Through an opening in the cover of a sealed transformer tank, a fitter reaches fuses and leads. The lid closes it for years at a time.

- Opening 635 × 356 mm; its centre is the datum.
- The lid lands on a flat steel frame that begins 17.5 mm outside the opening and surrounds a nitrile gasket.
- Twenty M10 screws hold it, on a 695 × 416 mm rectangle with six equal spaces along and four across.
- The gas below reaches 75 kPa, which must leave no set.
- A guard over the lid leaves 495 mm across and 86 mm above the frame. A relief device begins 375 mm from the centre along the opening's length.
- Outdoors, −20 to +40 °C, sheltered from direct rain.
- We build 200 a year.

Gas pressure sets the thickness. I treat the lid as a strip hinged at the screw lines, 416 mm apart: 0.75 × 0.075 × 416² / 6² = 270 MPa. That is cautious, since the short ends help too. It is beyond mild steel's 235 MPa but within the 355 MPa of S355. At 5 mm the same sum gives 389 MPa, so the lid is 6 mm.

If the gas reaches the frame's inner edge, it lifts the lid with 0.075 × 670 × 391 = 19.6 kN, or about 1 kN for each of the twenty screws.

The lid is a flat plate of 725 × 446 mm, 15 mm beyond the screw lines, with 11 mm holes and 20 mm corner radii. It needs no groove or step, because gasket and frame are separate. One laser cut makes it, and powder coat protects it.

CAD program (FreeCAD, mm):

```python
"""Handhole lid."""

import FreeCAD as App
import Part
from FreeCAD import Vector

M10_HOLE = 11
HANDHOLE = (635, 356)
HANDHOLE_LAND = 45
ACCESS = (457, 254)
HANDHOLE_R = 20
LID_T = 6
LID_BAYS = {HANDHOLE: (6, 4), ACCESS: (5, 3)}
LID_BOLT_LINE = 30


def handhole_bolts(opening):
    w, d = (size + 2 * LID_BOLT_LINE for size in opening)
    nx, ny = LID_BAYS[opening]
    return [(w * (i / nx - 0.5), d * (j / ny - 0.5)) for i in range(nx + 1) for j in range(ny + 1) if i in (0, nx) or j in (0, ny)]


opening = HANDHOLE
t = LID_T
hole = M10_HOLE

w, d = (size + 2 * HANDHOLE_LAND for size in opening)
plate = Part.makeBox(w, d, t, Vector(-w / 2, -d / 2, 0))
corners = [e for e in plate.Edges if abs(e.CenterOfMass.z - t / 2) < 1e-6]
plate = plate.makeFillet(HANDHOLE_R, corners)

holes = [Part.makeCylinder(hole / 2, t, Vector(x, y, 0)) for x, y in handhole_bolts(opening)]

result = plate.cut(holes)
Part.show(result)
```
